A small two-wheel balancing car for classrooms carries its electronics on two decks, one above the other, and a single part should serve as both, 6,000 a year. From its middle, with x along the axle, it takes M3 screws for posts at (±44.5, ±26) mm, for a circuit board at (±29, ±24.5) and for two motor brackets, each on a 14 × 16 pattern centred at (±34, 0); it also holds a 68 × 38 × 19 mm battery underneath by two 10 mm wide straps, and lets a cable plug of 17 × 5 mm through near its middle. The tyres rise past it with their inner faces 105 mm apart, the depth limit is 70 mm, bare solder joints sit just above it, and a hand may press on its middle with 50 N.

Bare solder joints above call for an insulator, and 6,000 flat plates a year with many holes suit laser cutting without a tool. I choose cast acrylic, 97 × 60 × 2.5 mm, which leaves 4 mm to each tyre.

The press decides the thickness. Over the 89 mm between posts it bends the plate with 50 × 89 / 4 = 1,110 N mm. The weakest section runs through the cable opening and two holes and keeps 43.6 mm of width, so the stress is 25 MPa. A 2 mm sheet would see 38 MPa, too much for acrylic with holes in it.

All M3 holes are 3.2 mm. The post holes keep 2.4 mm of material to the edge. Four slots of 13 × 3 mm take the straps, their inner edges close to the battery's sides. The 19 × 10 mm opening passes the plug and has round ends, so it has no sharp corner to start a crack. Four more M3 clearance holes ring it. Corners are R3.

The part in build123d (millimetres):

```python
"""Deck."""

from build123d import *

CUT = Mode.SUBTRACT
M3_CLEAR = 3.2
DECK_L, DECK_W, DECK_T, DECK_R = 97, 60, 2.5, 3
POST_GRID = (89, 52)
BOARD_GRID = (58, 49)  # Raspberry Pi hole pattern
BRACKET_GRID, BRACKET_GRID_X = (14, 16), 34
SLOT_GRID, SLOT_L, SLOT_W = (28, 40), 13, 3
OPENING_L, OPENING_W = 19, 10
OPENING_HOLES = [(13, 0), (0, 10), (-13, 0), (0, -10)]


def grid(size, x=0):
    return [(x + i * size[0] / 2, j * size[1] / 2) for i in (-1, 1) for j in (-1, 1)]


DECK_BRACKET_HOLES = grid(BRACKET_GRID, -BRACKET_GRID_X) + grid(BRACKET_GRID, BRACKET_GRID_X)
DECK_HOLES = grid(POST_GRID) + grid(BOARD_GRID) + DECK_BRACKET_HOLES + OPENING_HOLES

with BuildPart() as deck:
    with BuildSketch():
        RectangleRounded(DECK_L, DECK_W, DECK_R)
        SlotOverall(OPENING_L, OPENING_W, mode=CUT)
        with Locations(grid(SLOT_GRID)):
            SlotOverall(SLOT_L, SLOT_W, mode=CUT)
        with Locations(DECK_HOLES):
            Circle(M3_CLEAR / 2, mode=CUT)
    extrude(amount=DECK_T)

result = deck.part
```
